A thumb switches our small quadcopter on and off through this part. It must return by itself and feel light: no more than 4 N.

Heights are from the floor, y runs toward the tail, everything is centred on x = 0, in millimetres. The switch's stem tops out at z = 31.8, y = 11.6; it needs 2.55 N and travels 0.25. Above it, the trim strip has a 7 mm round opening, with a neck 4 wide running back to y = 16.8. The outer surface there is at z = 35.

Under the strip, a mounting pad 4.4 wide faces down at z = 33.5 from y = 22.6 to 26.4, with a 1.6 peg at y = 24.5. The canopy below leaves an opening 7 wide from y = 8.1 to 26.8. The part must carry the usual power symbol. Quantity: 200,000 a year.

The switch already takes 2.55 N, so the spring may add little more than 1 N. A tongue cut in the strip, 1 mm thick and 5.2 mm from the button's centre to its root, would reach at least 49 MPa at 0.4 mm of travel. ABS yields at about 40.

I therefore run the spring back under the strip. The ABS arm is 3 mm wide and 1.1 thick, and is held from y = 22.6, 11 mm behind the button's centre. Counting only the 5.9 mm behind the cap's neck as flexible, 0.4 mm takes 0.7 N and 13 MPa. The thumb feels about 3.3 N.

The cap is 6 mm across, which leaves 0.5 mm round it and beside its neck. The neck's end stands only 0.1 mm from the strip, but tips away from it as the button goes down. Under the cap, a 1.8 mm plunger ends 0.15 mm above the stem, so the switch is not preloaded. The arm's end widens to 4.4 mm, with a 1.68 mm hole for the peg, and is glued to the pad. The symbol is sunk 0.2 mm.

The model, in FreeCAD:

```python
"""Power button."""

import FreeCAD as App
import Part
from FreeCAD import Vector
import math

WALL = 1.2
DRAFT = 1.0
SEAM_GAP = 0.1
NOSE_BOW = 1.7
FRAME_Z = 10.3
CREASE_X, CROWN = 16, 0.35
TOP = [(-42.2, 18), (-42.15, 22), (-42, 25), (-40.6, 28.5), (-37.2, 30.9), (-30, 32.1), (-19, 33), (0, 34.1), (12, 34.65), (21, 34.9), (28, 34.3), (34, 32.5), (41, 29.2)]
STRIP_PEG_Y, STRIP_PEG_D = (-17, 2, 24.5), 1.6
BUTTON_Y = 11.6
BUTTON_R = 3
BUTTON_NECK = 3
BUTTON_ROOT_Y = 16.8
SPRING_Z, SPRING_THICK, SPRING_ROOT_Y, SPRING_END_Y, BUTTON_GAP = 32.4, 1.1, 22.6, 26.4, 0.15  # the button's spring arm under the strip
SYMBOL_R, SYMBOL_LINE, SYMBOL_DEPTH = 1.7, 0.45, 0.2
BOARD_Z = 25.8
BOARD_THICK = 1
BOARD_TOP = BOARD_Z + BOARD_THICK
SWITCH_Y = BUTTON_Y
SWITCH_H = 5

CAP_Z = SPRING_Z + SPRING_THICK + 0.2  # underside of the button's cap
CAP_H = 3  # reaches above the crown


def slope(degrees):
    return math.tan(math.radians(degrees))


def pin(d, y, z0, z1, draft=DRAFT):
    """A round boss of diameter d at z0, which narrows downward to z1."""
    height = z0 - z1
    tip = d / 2 - height * slope(draft)
    return Part.makeCone(tip, d / 2, height, Vector(0, y, z1))


def side_view(x, points, floor):
    """A smooth top line through points (y, z), closed below. All views share one pace along the line, so that lofts stay fair."""
    pace = [0.0]
    for a, b in zip(TOP, TOP[1:]):
        pace.append(pace[-1] + math.dist(a, b))
    line = [Vector(x, y, z) for y, z in points]
    top = Part.BSplineCurve()
    top.interpolate(Points=line, Parameters=pace)
    below = Part.makePolygon([line[-1], Vector(x, line[-1].y, floor), Vector(x, line[0].y, floor), line[0]])
    return Part.Wire([top.toShape()] + below.Edges)


def crown():
    """All under the canopy's top and nose."""
    views = []
    for x in (-24, 0, 24):
        rise = 1 - (x / CREASE_X) ** 2
        views.append(side_view(x, [(y - NOSE_BOW * rise, z + CROWN * rise) for y, z in TOP], FRAME_Z))
    return Part.makeLoft(views, True, False)


def keyhole(end_gap):
    half = BUTTON_NECK / 2
    joint_y = BUTTON_Y + math.sqrt(BUTTON_R ** 2 - half ** 2)
    end_y = BUTTON_ROOT_Y - end_gap
    right, left = Vector(half, joint_y, CAP_Z), Vector(-half, joint_y, CAP_Z)
    head = Part.Arc(left, Vector(0, BUTTON_Y - BUTTON_R, CAP_Z), right).toShape()
    neck = Part.makePolygon([right, Vector(half, end_y, CAP_Z), Vector(-half, end_y, CAP_Z), left])
    return Part.Face(Part.Wire([head] + neck.Edges)).extrude(Vector(0, 0, CAP_H))


def power_symbol():
    """An open ring with a bar in its gap."""
    half = 1.5 / 2
    outer, inner = SYMBOL_R + SYMBOL_LINE / 2, SYMBOL_R - SYMBOL_LINE / 2
    outer_y = BUTTON_Y + math.sqrt(outer ** 2 - half ** 2)
    inner_y = BUTTON_Y + math.sqrt(inner ** 2 - half ** 2)
    a, b = Vector(-half, outer_y, CAP_Z), Vector(half, outer_y, CAP_Z)
    c, d = Vector(half, inner_y, CAP_Z), Vector(-half, inner_y, CAP_Z)
    outline = Part.Wire([
        Part.Arc(a, Vector(0, BUTTON_Y - outer, CAP_Z), b).toShape(),
        Part.LineSegment(b, c).toShape(),
        Part.Arc(c, Vector(0, BUTTON_Y - inner, CAP_Z), d).toShape(),
        Part.LineSegment(d, a).toShape(),
    ])
    ring = Part.Face(outline).extrude(Vector(0, 0, CAP_H))
    bar = Part.makeBox(SYMBOL_LINE, SYMBOL_R + 0.6, CAP_H, Vector(-SYMBOL_LINE / 2, BUTTON_Y, CAP_Z))
    return ring.fuse(bar)


def make_power_button():
    canopy = crown()
    symbol = power_symbol().cut(canopy.translated(Vector(0, 0, -SYMBOL_DEPTH)))
    cap = keyhole(SEAM_GAP).common(canopy).cut(symbol)

    web = Part.makeBox(BUTTON_NECK, WALL, 1.5, Vector(-BUTTON_NECK / 2, BUTTON_ROOT_Y - SEAM_GAP - WALL, SPRING_Z))

    arm_length = SPRING_END_Y - BUTTON_ROOT_Y + 0.5
    arm = Part.makeBox(BUTTON_NECK, arm_length, SPRING_THICK, Vector(-BUTTON_NECK / 2, SPRING_END_Y - arm_length, SPRING_Z))
    foot_length = SPRING_END_Y - SPRING_ROOT_Y - 0.2
    foot = Part.makeBox(4.4, foot_length, SPRING_THICK, Vector(-4.4 / 2, SPRING_END_Y - foot_length, SPRING_Z))
    peg_hole = Part.makeCylinder(STRIP_PEG_D / 2 + 0.04, SPRING_THICK + 2, Vector(0, STRIP_PEG_Y[-1], SPRING_Z - 1))
    spring = arm.fuse(foot).cut(peg_hole)

    plunger = pin(1.8, SWITCH_Y, SPRING_Z + 1.5, BOARD_TOP + SWITCH_H + BUTTON_GAP)
    return cap.fuse([web, spring, plunger]).removeSplitter()


result = make_power_button()
Part.show(result)
```
